- A balance's weighing chamber is roofed by a removable glass plate. Along each side edge hangs one of these aprons, which closes the top of the side opening so that less room air gets in while a door is open. The vessel must stay visible.
- Datum: underside of the plastic edge strip that carries the apron, at its middle. The strip is 159 mm long.
- The strip has a flat flange outside the apron, reaching 6.5 mm down, for fixing.
- Below, the rim of a draught ring lies at -115 mm. Leave at least 90 mm free above it for a hand with an 80 mm vessel.
- The sliding door passes 3.6 mm outside the flange's inner face.
- Load: its own weight, and an occasional knock from a hand.
- Wiped with water or 70% ethanol, and lifted out with the plate.
- 6,000 a year.

An apron that people look through, and wipe with ethanol, is best in glass; clear plastics such as acrylic can craze. I cut it from 3 mm soda-lime sheet and grind the edges. It has no holes, which would weaken a narrow strip.

- **Depth 21.5 mm:** this leaves 115 - 21.5 = 93.5 mm above the draught ring, so an 80 mm vessel passes upright with 13.5 mm to spare.
- **Length 156 mm:** it fills the edge strip to within 1.5 mm of each end.
- **Straight top edge:** it butts against the strip's underside, and the outer face is bonded to the flange over 156 x 6.5 mm, about 1,000 mm². The fin weighs only 24 g (9.8 cm³ x 2.5 g/cm³), so the bond has plenty in hand.
- **Lower corners:** they are cut back by 12 x 8 mm and rounded to 6 mm. Square glass corners hanging in the opening would be the first thing a hand meets, and the first to chip.

The part in build123d (millimetres):

```python
"""Fin, drawn flat: x runs along the edge strip, y up and z outward. The brief's datum, the strip's underside, lies at y = 181.5."""

from build123d import *

WALL = 2.5
GLASS = 3
PLATE_Y = (7, 161)
PLATE_Z = 184
PLATE_HALF = (PLATE_Y[1] - PLATE_Y[0]) / 2
FIN_Z = 160
ADD = Mode.ADD
CUT = Mode.SUBTRACT


def both(half):
    """The symmetric outline of a right half."""
    return half + [(-u, *rest) for u, *rest in reversed(half)]


def outline(corners, inset=0):
    """A sketch through corners (u, v) or (u, v, radius)."""
    with BuildSketch() as sketch:
        with BuildLine():
            Polyline(*[c[:2] for c in corners], close=True)
        make_face()
        for u, v, r in (c for c in corners if len(c) == 3 and c[2]):
            fillet(sketch.vertices().sort_by_distance((u, v, 0))[0], r)
        if inset:
            offset(amount=-inset, kind=Kind.INTERSECTION)
    return sketch.sketch


def pad(plane, shape, depth, draft=0, mode=ADD):
    """Extrudes corners or a sketch from a plane; the draft narrows it on its way."""
    for face in (outline(shape) if isinstance(shape, list) else shape).faces():
        solid = Solid.extrude(face, (0, 0, depth))
        if draft:
            flanks = solid.faces().filter_by(Plane.XY, reverse=True)
            solid = solid.draft(flanks, Plane.XY, draft if depth > 0 else -draft)
        add(plane * solid, mode=mode)


def bosses(plane, places, d, depth, draft=0, mode=ADD):
    with BuildSketch() as circles:
        with Locations(*places):
            Circle(d / 2)
    pad(plane, circles.sketch, depth, draft, mode)


def holes(plane, places, d, depth, draft=0):
    bosses(plane, places, d, depth, draft, CUT)


FIN = both([(PLATE_HALF - 11, FIN_Z, 6), (PLATE_HALF + 1, FIN_Z + 8, 6), (PLATE_HALF + 1, PLATE_Z - WALL)])
corners = FIN
t = GLASS
bores = ()

with BuildPart() as piece:
    pad(Plane.XY, corners, t)
    for places, d in bores:
        holes(Plane.XY, places, d, t)

result = piece.part
```
